- Holds a rover's battery under a payload plate that stays on. A helper slides the battery out forwards, without tools.
- Datum: midway between the two front supports, on their tops; y runs backwards, z up.
- Supports: three M3 threaded pillars, 5 high, at (±11, 0) and (0, 103).
- Battery: soft pack, 34 wide, 72 long, 16 high, 85 g; its front is at y 6. Leads leave at the front.
- Linings: 1 mm foam at each side, 3 mm foam below, squeezed to 2.5, and a foam stop 8 high behind the pack.
- A strap, 13 × 1.5, closes lengthwise round pack and cradle.
- Room: x ±20, y from −9 to 115, z up to 25.
- Knocks of 8 g in any direction, about 7 N from the pack.
- 250 needed a year.

The pack needs a floor, two sides and an open front, which is a channel. Laser-cut 1.5 mm aluminium 5052-H32 with two bends gives that without tooling. Tumbling takes off the edges that could cut a soft pack or the strap.

Inside, 36 mm takes the 34 mm pack and two 1 mm linings; outside, 39 mm fits the 40 mm of room. The walls are 12 mm high, so they hold the pack's lower half. Its top lies at 20 mm, only 5 mm below the payload plate, so fingers cannot grip it there, and it must not be pulled by its leads. Each pack therefore needs a pull tab before it goes in: fabric tape 10 mm wide, stuck along its top and standing out 15 mm at the front.

The floor is 112 mm long, to reach all three pillars with 4.5 mm beyond each hole centre. The front screws, with heads 1.65 mm high, lie in the pack's path, but the squeezed foam carries it 0.85 mm above them.

The strap passes through a 15 × 3 mm slot just behind the pack. At the front it drops into an open notch, 15 mm wide and 10.5 mm deep, which ends level with the pack. The strap therefore pulls straight down at both ends and cannot wander sideways.

CAD program (build123d, mm):

```python
"""Battery cradle. The origin is at the middle of the floor's underside, 51.5 behind the brief's datum, and y runs forwards."""

from build123d import *

SHEET, BEND_R = 1.5, 1.5
M3_CLEAR = 3.4
BATTERY_W = 34
BATTERY_L = 72
CRADLE_L = 112
CRADLE_END = 4.5
CRADLE_H = 12
CRADLE_CORNER_R = 2
CRADLE_HOLES = [(0, CRADLE_END - CRADLE_L / 2), *[(side * 11, CRADLE_L / 2 - CRADLE_END) for side in (-1, 1)]]  # a triangle, so it goes on one way only
SIDE_PAD_T = 1
CRADLE_INSIDE = BATTERY_W + 2 * SIDE_PAD_T
SLOT_L = 15
SLOT_W = 3
SLOT_R = 0.75
NOTCH_L = 10.5
BATTERY_V = CRADLE_L / 2 - NOTCH_L - BATTERY_L / 2


def channel_section(inside, height):
    """A U of one sheet thickness, its closed face on y = 0."""
    with BuildSketch() as section:
        Rectangle(inside + 2 * SHEET, height, align=(Align.CENTER, Align.MIN))
        fillet(section.vertices().group_by(Axis.Y)[0], BEND_R + SHEET)
        with BuildSketch(mode=Mode.PRIVATE) as room:
            with Locations((0, SHEET)):
                Rectangle(inside, height, align=(Align.CENTER, Align.MIN))
            fillet(room.vertices().group_by(Axis.Y)[0], BEND_R)
        add(room.sketch, mode=Mode.SUBTRACT)
    return section.sketch


section = Plane.XZ * channel_section(CRADLE_INSIDE, CRADLE_H)
with BuildPart() as cradle:
    extrude(section, amount=CRADLE_L / 2, both=True)
    fillet(cradle.edges().filter_by(Axis.X).group_by(Axis.Z)[-1], CRADLE_CORNER_R)
    with Locations(*CRADLE_HOLES):
        Hole(M3_CLEAR / 2)
    # The strap is threaded through a slot behind the pack, and slips into a notch at the mouth
    with BuildSketch():
        with Locations((0, BATTERY_V - BATTERY_L / 2 - SLOT_W / 2)):
            RectangleRounded(SLOT_L, SLOT_W, SLOT_R)
        with Locations((0, CRADLE_L / 2)):
            RectangleRounded(SLOT_L, 2 * NOTCH_L, SLOT_R)
    extrude(amount=SHEET, mode=Mode.SUBTRACT)
    fillet(cradle.edges(Select.LAST).filter_by(Axis.Z).group_by(Axis.Y)[-1], SLOT_R)

result = cradle.part
```
